Needed: the pedestal of a miniature ship's telegraph, between a wooden base and a drum-shaped head. Heights are from the base's top face; angles run counter-clockwise from the right, seen from above.

- Base: a flat step 52 mm across. Its three pilot holes start on a 37.7 mm circle at 79, 199 and 319 degrees and lean 18.2 degrees from vertical, inward going down.
- Screws: 2.5 x 16 mm, 90 degree countersunk heads 5 mm across.
- Drum: a flat-floored socket, 12.1 mm across, with its floor at 86.2 mm. An 8 mm hole goes on through the floor, with 10 mm free above.
- Above 68 mm, handles sweep past 15.8 mm from the axis.
- Load: 30 N sideways at 141 mm.
- Mass: no more than 165 g.
- Steam-age look, in full view, indoors.
- 1,500 a year.

Polished brass gives the look, but this shape would weigh 274 g solid. I sand cast it in CC754S round a core that opens at the foot, where the base covers it. The hollow stays as cast, with 3 mm corner radii, and only the outside is turned. Above the flange, about 2.3 mm of wall is left at the thinnest place, and the mass is 146 g.

The flange is 50 mm across, and its top slopes at 18.2 degrees. That puts the screw holes, which follow the pilots, square to the surface, so the countersunk heads seat evenly.

Above come a foot, a cone, a bead and a long taper that ends under a 14 mm collar. The 12 mm neck fills the drum's socket, and a 7.9 mm peg, 3 mm long, centres it; both leave 0.1 mm on the diameter for solder. The knock bends the neck with 30 × 63 = 1,890 N mm, only 11 MPa.

The model, in CadQuery:

```python
"""Column."""

import math
import cadquery as cq

BASE_H = 25.5
PAD_T = 1
FLANGE_D, FLANGE_RIM, FLANGE_H = 50, 1.8, 5
FOOT_D, FOOT_H = 30.5, 12
CONE_D, CONE_H = 23.6, 19.3
BEAD_H, BEAD_R = 20.8, 1
FLARE_D, FLARE_R = 23, 50  # the taper spreads at its lower end
TAPER_D, TAPER_H = 20.5, 30
WAIST_D, WAIST_H = 13.3, 72
COLLAR_D, COLLAR_FROM, COLLAR_TO, COLLAR_R = 14, 72.5, 75.5, 5
NECK_D, NECK_H = 12, 78.3
CORE = [(32, 0), (25.5, 3.5), (25.5, 11), (18, 19.5), (15.5, 30), (11, 56)]  # (diameter, height) of the hollow, left as cast
CORE_R = 3
PEG_D, PEG_L, PEG_LEAD = 8, 3, 0.5  # the neck's peg in the drum
SOLDER_GAP = 0.1  # on the diameter
SCREW_CIRCLE, SCREW_FIRST = 40, 79
SCREW_COUNT = 3
SCREW_HEAD = 5
SCREW_CLEAR = 2.7
PIVOT_Z = 134
SEAT_R = 21.3  # floor of the socket that the neck is soldered into
COLUMN_Z = PAD_T + BASE_H
COLUMN_H = PIVOT_Z - SEAT_R - COLUMN_Z
FLANGE_SLOPE = math.degrees(math.atan2(FLANGE_H - FLANGE_RIM, (FLANGE_D - FOOT_D) / 2))
SCREW_Z = FLANGE_RIM + (FLANGE_D - SCREW_CIRCLE) / 2 * math.tan(math.radians(FLANGE_SLOPE))
SCREW_SEATS = [cq.Location((0, 0, 0), (0, 0, 1), SCREW_FIRST + 360 / SCREW_COUNT * i)
               * cq.Location((SCREW_CIRCLE / 2, 0, SCREW_Z), (0, 1, 0), FLANGE_SLOPE)
               for i in range(SCREW_COUNT)]


def make_core(print_l=1):
    """The column's hollow, with a print of this length below the flange."""
    wall = [(d / 2, z) for d, z in CORE]
    start = (0, -print_l - 1)
    bends = cq.selectors.BoxSelector((wall[-1][0] - 1, wall[0][1] + 1, -1), (wall[1][0] + 1, wall[-1][1] + 0.5, 1))
    section = (
        cq.Sketch()
        .polygon([start, (wall[0][0], -print_l), *wall, (0, wall[-1][1] + 1), start])
        .vertices(bends)
        .fillet(CORE_R)
        .reset()
    )
    return cq.Workplane("XZ").placeSketch(section).revolve(360, (0, 0, 0), (0, 1, 0))


column = (
    cq.Workplane("XZ")
    .moveTo(NECK_D / 2, NECK_H)
    .lineTo(NECK_D / 2, COLUMN_H)
    .lineTo(0, COLUMN_H)
    .lineTo(0, 0)
    .lineTo(FLANGE_D / 2, 0)
    .lineTo(FLANGE_D / 2, FLANGE_RIM)
    .lineTo(FOOT_D / 2, FLANGE_H)
    .lineTo(FOOT_D / 2, FOOT_H)
    .lineTo(CONE_D / 2, CONE_H)
    .radiusArc((FLARE_D / 2, BEAD_H), -BEAD_R)
    .radiusArc((TAPER_D / 2, TAPER_H), FLARE_R)
    .lineTo(WAIST_D / 2, WAIST_H)
    .lineTo(COLLAR_D / 2, COLLAR_FROM)
    .lineTo(COLLAR_D / 2, COLLAR_TO)
    .radiusArc((NECK_D / 2, NECK_H), -COLLAR_R)
    .close()
    .revolve(360, (0, 0, 0), (0, 1, 0))
    .cut(make_core())
)

peg = (
    cq.Workplane("XY", origin=(0, 0, COLUMN_H))
    .circle((PEG_D - SOLDER_GAP) / 2)
    .extrude(PEG_L)
    .faces(">Z")
    .edges()
    .chamfer(PEG_LEAD)
)
column = column.union(peg)

for seat in SCREW_SEATS:
    above = cq.Workplane(cq.Plane(seat * cq.Location((0, 0, 0.5))))  # the countersink's cone runs on past the face
    column = (
        column.copyWorkplane(above)
        .pushPoints([(0, 0)])
        .cskHole(SCREW_CLEAR, SCREW_HEAD + 1, 90, depth=2 * FLANGE_H)
    )

result = column
```
